- Purpose: add at least 50 g as low as possible in a 650 g desk robot, so that it tips less easily.
- Datum: centre of the cup's inside floor, z up.
- The floor is flat to a radius of 28.5 mm.
- Four round bosses rise from it at x ±9, y ±21 mm, 10.1 mm across at the floor. They carry the chassis and must stay free.
- The chassis lies 4.0 mm above the floor. One pad under it hangs down to 3.0 mm and reaches in to 27.7 mm from the centre, at the front.
- A lithium pouch cell lies above. A 0.25 mm insulating film goes on the ballast's top.
- It must not rattle, and must not rust in a damp room.
- 50,000 a year.

With 4 mm of height, 50 g calls for a dense material: steel does it, while aluminium would give a third. The disc is 54 mm across and 3.5 mm thick. That leaves 0.25 mm above the film and keeps the edge 0.7 mm clear of the chassis pad.

Four notches 10.8 mm wide, open to the edge, pass the bosses with about 0.35 mm a side. Open notches suit the boss positions: closed holes of that width would reach 28.2 mm from the centre and break through the rim. The area left is about 1,930 mm², so the mass is 1,930 × 3.5 × 0.00785 = 53 g.

The piece is flat, so one stroke blanks it from strip. The notches' outer corners are rounded to 2 mm. Tumbling takes off the burr, which could cut the film under the cell, and zinc plating stops rust. Adhesive on the floor keeps it quiet.

The part in build123d (millimetres):

```python
"""Ballast."""

import math
from build123d import *

BALLAST_D = 54
BALLAST_T = 3.5
BALLAST_NOTCH = 10.8
BALLAST_ROUND = 2
BASE_SCREWS = [(x, y) for x in (-9, 9) for y in (-21, 21)]


def ballast_outline():
    with BuildSketch() as outline:
        Circle(BALLAST_D / 2)
        for x, y in BASE_SCREWS:
            SlotCenterPoint((1.5 * x, 1.5 * y), (x, y), BALLAST_NOTCH, mode=Mode.SUBTRACT)
        fillet(vertices().filter_by(lambda v: math.hypot(v.X, v.Y) > BALLAST_D / 2 - 0.01 and abs(v.Y) > 1), BALLAST_ROUND)
    return outline.sketch


with BuildPart() as ballast:
    extrude(ballast_outline(), amount=BALLAST_T)

result = ballast.part
```
